- The wall round a saw blade's guard, between a back plate and a removable front. Both will be cut to whatever outline this part takes.
- Blade: 700 mm across, 1,133 rpm. Datum: its axis and the back plate's front face. The blade's plane is 64 mm forward and the front's inner face 116 mm forward.
- The front slips over this part with a 2 mm sheet band, 20 mm wide, and comes off at each blade change. On the right side the band stops 70 mm above the axis, clear of the water blocks and the valves on them.
- With its screws, the guard may reach 395 mm to the left of the axis.
- More than 100 mm below the axis the room belongs to the stone.
- Two water blocks sit on the right side, 20 mm below the axis, 31 and 86 mm forward. Each is 45 wide and 40 high, with two 5.5 mm holes 30 mm apart in line with the arbor.
- Constant spray of water and stone grit. 40 a year.

Spray and grit soon get under paint, so this is 2 mm stainless 304. A round wall would need rolling. A strip with four 45 degree bends comes off the press brake and still clears the blade.

The sides stand 382 mm from the axis. That leaves 30 mm beside the blade, and room for the front's band and screw heads within 395 mm. The top is 396 mm up, 44 mm clear of the blade. The sides end 60 mm below the axis: low enough to back the water blocks, high enough for the stone.

The strip is 116 mm wide and welded to the back plate. Four 6.6 mm holes, 10 mm behind the front edge, take the front's screws: one in each side and two on top, with nuts welded inside. Four 5.5 mm holes hold the water blocks.

The model, in build123d:

```python
"""Guard rim. The origin is on the blade's axis, 694 mm behind the back plate's front face; -Y is forward, +Z up."""

from build123d import *

UP = (0, 0, 1)
DOWN = (0, 0, -1)
LEFT = (-1, 0, 0)
RIGHT = (1, 0, 0)
BACK = (0, 1, 0)


def pair(half, middle=0):
    return (middle - half, middle + half)


def grid(xs, ys, zs):
    xs, ys, zs = (v if isinstance(v, (list, tuple)) else [v] for v in (xs, ys, zs))
    return [(x, y, z) for x in xs for y in ys for z in zs]


def shifted(points, way, by):
    return [tuple(Vector(p) + Vector(way) * by) for p in points]


def mirrored(half):
    """An outline that is symmetric about its upright axis, from its right half."""
    return [*half, *[(-a, b) for a, b in reversed(half) if a]]


def inset(line, by):
    """The line that runs beside an open line, on its left."""
    points = [Vector(p) for p in line]
    normals = [Vector(a.Y - b.Y, b.X - a.X).normalized() for a, b in zip(points, points[1:])]
    moved = [p + (m + n) * (by / (1 + m.dot(n))) for p, m, n in zip(points, [normals[0], *normals], [*normals, normals[-1]])]
    return [(p.X, p.Y) for p in moved]


SHEET = 2
CLEARANCE = {3: 3.4, 4: 4.5, 5: 5.5, 6: 6.6, 8: 9, 10: 11, 12: 13.5, 16: 17.5}
HOUSING_YS = (-690, -330)
GUARD_YS = (-812, HOUSING_YS[0])
GUARD_BACK_T = 4
GUARD = mirrored([(382, -60), (382, 260), (246, 396)])
GUARD_BAND = 20
GUARD_SCREW_Y = GUARD_YS[0] + SHEET + GUARD_BAND / 2
GUARD_SCREWS = {RIGHT: [(-GUARD[0][0], GUARD_SCREW_Y, 30)], LEFT: [(GUARD[0][0], GUARD_SCREW_Y, 100)], DOWN: grid(pair(130), GUARD_SCREW_Y, GUARD[2][1])}
GUARD_TAPS = grid(GUARD[0][0], (-725, -780), -20)
WATER_HOLES = grid(0, pair(15), 0)
ON_FOOT = (Align.CENTER, Align.CENTER, Align.MIN)
CUT = Mode.SUBTRACT


def facing(point, way):
    return Plane(origin=point, z_dir=way).location


def across(axis, at):
    """The sketch plane square to an axis: it shows y-z, x-z or x-y."""
    return {"x": Plane.YZ.offset(at), "y": Plane.XZ.offset(-at), "z": Plane.XY.offset(at)}[axis]


def pull(sketch, axis, ends, mode=Mode.ADD):
    extrude(across(axis, min(ends)) * sketch, amount=max(ends) - min(ends), dir={"x": RIGHT, "y": BACK, "z": UP}[axis], mode=mode)


def boss(points, way, d, length, mode=Mode.ADD):
    with Locations(*[facing(p, way) for p in points]):
        Cylinder(d / 2, length, align=ON_FOOT, mode=mode)


def drill(points, way, d, depth):
    boss(points, way, d, depth, CUT)


def clear(points, way, screw, depth):
    drill(points, way, CLEARANCE[screw], depth)


def folded(axis, line, ends, t=SHEET):
    """Sheet that lies on the left of a line, bent at each corner to an inner radius of 1.25 t."""
    other, radius = inset(line, t), 1.25 * t
    with BuildSketch(mode=Mode.PRIVATE) as section:
        Polygon(*line, *other[::-1], align=None)
        for a, b, c, d in zip(line, line[1:], line[2:], other[1:]):
            turns_left = (Vector(b) - Vector(a)).cross(Vector(c) - Vector(b)).Z > 0
            for corner, r in zip((d, b) if turns_left else (b, d), (radius, radius + t)):
                fillet(section.vertices().sort_by_distance((*corner, 0))[0], r)
    pull(section.sketch, axis, ends)


def guard_screw_holes():
    for way, holes in GUARD_SCREWS.items():
        clear(shifted(holes, way, -2 * SHEET), way, 6, 3 * SHEET)


with BuildPart() as rim:
    folded("y", GUARD, (GUARD_YS[0] + SHEET, GUARD_YS[1] - GUARD_BACK_T))
    clear([p for at in GUARD_TAPS for p in shifted(WATER_HOLES, at, 1)], LEFT, 5, SHEET)
    guard_screw_holes()

result = rim.part
```
